Background: a quadcopter's satellite receiver contains its compass, which the battery's current disturbs. The receiver therefore has to stand as high above the deck as the canopy allows, over the autopilot. Datum: deck top, below the receiver's centre; x across, y along.

Requirements:
- Receiver: 40 × 40 × 12 mm, 28 g, with M3 threads in its base at x = ±15, y = 0.
- Deck, 2 mm thick: holes of 2.4 mm at x = ±25.5, y = ±4; openings lie within x = ±15 and beyond x = ±30.5.
- Autopilot below: 44 mm wide, top at 26 mm, on a soft mount. Its side plugs lie 15 mm to either side of y = 0 and stay reachable.
- Canopy: 45 mm above the deck at the receiver's rear corners, more elsewhere.
- Nothing magnetic.
- Yearly number: 120.

Between autopilot and canopy the receiver's base can stand from just over 26 to 33 mm up. I put it at 31 mm, which leaves 2 mm under the canopy.

PA12 is not magnetic, and powder printing makes the bridge in one piece without a tool. It is a plain portal, 56 mm wide and 14 mm deep. Inside it is 46 mm wide and 29 mm high, so the autopilot has 1 mm at each side and 3 mm under the roof. Under the heads of the receiver's M3 button-head screws, 1.65 mm high, 1.35 mm is left. A bridge 30 mm high leaves only 0.35 mm there, which is too tight on a soft mount: the print's tolerance of about 0.3 mm and the mount's own can use it up, and the heads then pass the frame's vibration to the autopilot. The 14 mm depth keeps the legs clear of the plugs on either side.

The legs are 5 mm thick, to take two 1.7 mm pilot holes each, 7 mm deep, for thread-forming screws from under the deck. That leaves 1.65 mm of nylon beside each hole. The roof is 2 mm thick, enough for 28 g, with two 3.4 mm holes for the receiver's screws.

The part in CadQuery (millimetres):

```python
"""Receiver bridge. Straddles the autopilot."""

import cadquery as cq

CLEAR = {2: 2.4, 2.5: 2.9, 3: 3.4, 4: 4.5}  # clearance holes
PILOT = 1.7
UNIT_BOLT = 15
BRIDGE_X, BRIDGE_FOOT, BRIDGE_H, BRIDGE_T = 25.5, (5, 14), 31, 2  # lifts the compass away from the battery's current
BASE = (True, True, False)

GNSS_BOLTS = [(UNIT_BOLT, 0), (-UNIT_BOLT, 0)]
BRIDGE_BOLTS = [(side * BRIDGE_X, y) for side in (1, -1) for y in (-4, 4)]

span = 2 * BRIDGE_X + BRIDGE_FOOT[0]
opening = cq.Workplane("XY").box(
    span - 2 * BRIDGE_FOOT[0], BRIDGE_FOOT[1], BRIDGE_H - BRIDGE_T, centered=BASE
)
pilots = cq.Workplane("XY").pushPoints(BRIDGE_BOLTS).circle(PILOT / 2).extrude(7)

bridge = (
    cq.Workplane("XY")
    .box(span, BRIDGE_FOOT[1], BRIDGE_H, centered=BASE)
    .edges("|Z")
    .fillet(1)
    .cut(opening)
    .cut(pilots)
    .faces(">Z")
    .workplane(origin=(0, 0, BRIDGE_H))
    .pushPoints(GNSS_BOLTS)
    .hole(CLEAR[3], BRIDGE_T)
)

result = bridge
```
